Under each end of the carriage a sliding block holds the belt's grip and tensions the belt, which pulls with up to 480 N. x = 0 is the carriage's end face, inward negative; z = 0 is the roof of the bay it slides in.

- Bay: x -4.8 to -25, 35.4 wide, corners of radius 3.5, open below. The deck beyond it has its underside at z -7.5. The block slides 4 mm inward.
- Rail below: top at z -8.2, with a channel 21 wide, floor at z -21.4.
- Lock screws: M4 from above at x -9, y ±13.5.
- Tension screw: M4 along x at y 0, z -4, passing through.
- Grip: end plate stops at x -5, two M3 at y ±7, z -4. Its wedge tongue is 15.4 wide and 19 long, 4.3 thick at the mouth and 3 at the tip, with a level toothed top at z -13.44.
- Belt: 1.18 thick above that top, to be squeezed by 0.15.

6,000 a year.

The tongue needs a tunnel closed on all sides, and a hollow profile gives that without milling. I extrude it in 6061-T6 and saw it 19 mm long, so the tongue is held over its full length.

The upper part spreads to 35 mm and is milled to a head 16 mm long, which has its 4 mm of slide in the bay. Its last 3 mm is cut down to pass under the deck. The lower part is 20 mm wide and hangs in the rail's channel with 0.5 mm on each side.

The tunnel is 15.8 mm wide between 2.1 mm walls. Its roof lies 1.03 mm above the grip's teeth, which squeezes the belt by 0.15 mm. The floor slopes 4 degrees along the length, which no die can make, so it is broached. It bears the tongue from end to end, and the squeeze doesn't depend on screw torque. The lock threads run through the 7.5 mm ears.

The model, in FreeCAD:

```python
"""Belt clamp."""

import math
import FreeCAD as App
import Part
from FreeCAD import Vector

PITCH = {3: 0.5, 4: 0.7, 5: 0.8}
CORE = {3: 2.5, 4: 3.3, 5: 4.2}
CLEAR = {3: 3.4, 4: 4.5, 5: 5.5}
RAIL_EDGE_R = 0.4
BELT_PITCH = 3
BELT_BACK = 0.8
BELT_LAND = 0.38
TEETH = 25
LEAD = TEETH * BELT_PITCH
PITCH_R = LEAD / (2 * math.pi)
HOUSING_H = 46
AXIS_Z = HOUSING_H / 2
CAR_Z = 52.5
CAR_L = 98
DECK_T = 12
LOCK_X = 40
LOCK_Y = 13.5
GRIP_W, GRIP_T, GRIP_SCREW_Y, DRAW_Z = 20, 5, 7, -4
GRIP_TAP = 8
EAR_L, CLAMP_W, CLAMP_H, CLAMP_Z, CLAMP_R, CLAMP_PLAY = 16, 35, 20.5, -4.5, 3.5, 0.2
CLAMP_EAR = DECK_T + CLAMP_Z
HEAD_H = CLAMP_EAR + 0.5
TONGUE_W, TONGUE_T, GRIP_TEETH, WEDGE_ANGLE, BELT_SQUEEZE = 15.4, 3, 6, 4, 0.15
CLAMP_L = GRIP_TEETH * BELT_PITCH + 1
CORD_Z = AXIS_Z + PITCH_R - CAR_Z - CLAMP_Z  # the belt's pitch line
ROOF_Z, LAND_Z = CORD_Z + BELT_BACK - BELT_SQUEEZE, CORD_Z - BELT_LAND
TONGUE_X = -GRIP_T - CLAMP_L
TONGUE_Z = LAND_Z - TONGUE_T
HEEL_Z = TONGUE_Z - CLAMP_L * math.tan(math.radians(WEDGE_ANGLE))
DOWN = Vector(0, 0, -1)
SIDES = (-1, 1)


def slope(angle):
    return math.tan(math.radians(angle))


def mirrored(half):
    """A whole outline from its right half."""
    return half + [(-u, v) for u, v in reversed(half)]


def prism(points, along):
    """A solid drawn out from a closed outline."""
    return Part.Face(Part.makePolygon(points + points[:1])).extrude(along)


def blind_hole(d, deep, core, run_out):
    """A tapped or reamed hole that points down Z, with the drill's run-out and point under it."""
    r, end = core / 2, deep + run_out
    hole = Part.makeCylinder(d / 2, deep, Vector(0, 0, 0), DOWN)
    drill = Part.makeCylinder(r, run_out, Vector(0, 0, -deep), DOWN)
    point = Part.makeCone(r, 0, r / slope(59), Vector(0, 0, -end), DOWN)
    return hole.multiFuse([drill, point])


def blind_thread(d, deep):
    return blind_hole(d, deep, CORE[d], 3 * PITCH[d])


def clamp_body():
    outline = mirrored([(GRIP_W / 2, -CLAMP_H), (GRIP_W / 2, -CLAMP_EAR), (CLAMP_W / 2, -CLAMP_EAR), (CLAMP_W / 2, 0)])
    body = prism([Vector(-GRIP_T, y, z) for y, z in outline], Vector(-CLAMP_L, 0, 0))
    return body.makeFillet(RAIL_EDGE_R, [e for e in body.Edges if e.BoundBox.XLength > CLAMP_L / 2])


def clamp_tunnel():
    """The belt's tunnel, with the ramp as its floor."""
    tunnel = TONGUE_W / 2 + CLAMP_PLAY
    outline = [(TONGUE_X, TONGUE_Z), (-GRIP_T, HEEL_Z), (-GRIP_T, ROOF_Z), (TONGUE_X, ROOF_Z)]
    hollow = prism([Vector(x, -tunnel, z) for x, z in outline], Vector(0, 2 * tunnel, 0))
    roof_edges = [
        e for e in hollow.Edges
        if e.BoundBox.XLength > CLAMP_L / 2 and abs(e.CenterOfMass.z - ROOF_Z) < 0.01
    ]
    return hollow.makeFillet(RAIL_EDGE_R, roof_edges)


clamp, grip_hole = clamp_body(), blind_thread(3, GRIP_TAP)

# the head, which lies in the carriage's bay
head = Part.makeBox(EAR_L, CLAMP_W, HEAD_H, Vector(-GRIP_T - EAR_L, -CLAMP_W / 2, -HEAD_H))
head = head.makeFillet(CLAMP_R, [e for e in head.Edges if e.BoundBox.ZLength > HEAD_H / 2])
around = Part.makeBox(
    2 * CLAMP_L, 2 * CLAMP_W, HEAD_H,
    Vector(-GRIP_T - EAR_L / 2 - CLAMP_L, -CLAMP_W, -HEAD_H),
)
clamp = clamp.cut(around.cut(head))

clamp = clamp.cut(clamp_tunnel())

clamp = clamp.cut(Part.makeCylinder(CLEAR[4] / 2, CLAMP_L, Vector(-GRIP_T, 0, DRAW_Z), Vector(-1, 0, 0)))
grip_hole = grip_hole.rotated(Vector(0, 0, 0), Vector(0, 1, 0), 90)
for s in SIDES:
    clamp = clamp.cut(grip_hole.translated(Vector(-GRIP_T, s * GRIP_SCREW_Y, DRAW_Z)))
    clamp = clamp.cut(Part.makeCylinder(4 / 2, CLAMP_H, Vector(LOCK_X - CAR_L / 2, s * LOCK_Y, -CLAMP_H)))

result = clamp.removeSplitter()
Part.show(result)
```
